Four vertical 20 mm columns steady the lifting deck of a small transport robot, and each slides in a pair of flanged bushes, 23 mm outside and 21.5 mm long, with 30 mm flanges 1.5 mm thick. This part holds one pair in line. Heights count from the top of the upper of two steel sheets, which has a 30.3 mm hole and four M5 threads on a 46 mm circle round it. The lower sheet, with a like hole, lies 88 to 90 mm below. The deck's end stops land on the bush flanges, whose outer faces must be 27 mm above the datum and 102 mm below it. Under the lower sheet a dust cup leaves a 32 mm bore. Each bush bears up to 600 N sideways. The yearly need is 1,200.

Two bushes that carry a column must share one axis. I therefore ream a single 23 mm bore right through, and press a bush into each end. Turned 6061 suits this: one piece, 126 mm long, with 1 mm lead-ins for the bushes.

The body is 30 mm outside. It drops through both sheets with 0.15 mm all round and leaves a 3.5 mm wall. The lower bush lies at the lower sheet, which braces it once the 0.15 mm gap is taken up; the upper one sits just above the upper sheet, on a short lever. Until the gap closes, the flange alone holds the lower bush, on a lever of 91 mm. With a section modulus of 1,735 mm³ the tube then sees at most 600 × 91 / 1,735 = 31 MPa, and 6061-T6 yields at about 240 MPa. Each bush sees 600 / (20 × 21.5) = 1.4 MPa.

A flange of 58 x 6 mm rests on the upper sheet and takes four M5 screws in 5.5 mm holes. It sets the height, so the stop faces come out right without shims.

CAD program (CadQuery, mm):

```python
"""Guide housing. A bush is pressed into each end of one reamed bore; it is screwed to the upper sheet and steadied by the lower one.

z = 0 is the housing's lower end, 100.5 mm below the top of the upper sheet. RAIL_Z is the height of that top; it, GUIDE_LOW and GUIDE_TOP count from the floor.
"""

import cadquery as cq

CLEAR = {3: 3.4, 4: 4.5, 5: 5.5, 6: 6.6, 8: 9}  # clearance holes
LEAD_IN = 0.5
RAIL_Z = 190
GUIDE_LOW, GUIDE_TOP = 88, 217  # over the flanges of its two bushes
GUIDE_D, GUIDE_FLANGE_D, GUIDE_FLANGE, GUIDE_PCD = 30, 58, 6, 46
GUIDE_BUSH_D = 23
GUIDE_BUSH_FLANGE = 1.5
HOUSING_LOW, HOUSING_TOP = GUIDE_LOW + GUIDE_BUSH_FLANGE, GUIDE_TOP - GUIDE_BUSH_FLANGE


def disc(d, z, height):
    """A round piece standing on z, with a lead-in at both ends."""
    return cq.Workplane("XY", origin=(0, 0, z)).circle(d / 2).extrude(height).edges("%CIRCLE").chamfer(LEAD_IN)


length, flange = HOUSING_TOP - HOUSING_LOW, RAIL_Z - HOUSING_LOW
housing = (
    disc(GUIDE_D, 0, length)
    .union(disc(GUIDE_FLANGE_D, flange, GUIDE_FLANGE))
    .faces(">Z")
    .workplane(origin=(0, 0, length))
    .hole(GUIDE_BUSH_D)
    .edges(cq.selectors.RadiusNthSelector(0))
    .chamfer(1)
    .copyWorkplane(cq.Workplane("XY", origin=(0, 0, flange + GUIDE_FLANGE)))
    .polarArray(GUIDE_PCD / 2, 45, 360, 4)
    .hole(CLEAR[5], GUIDE_FLANGE)
)

result = housing
```
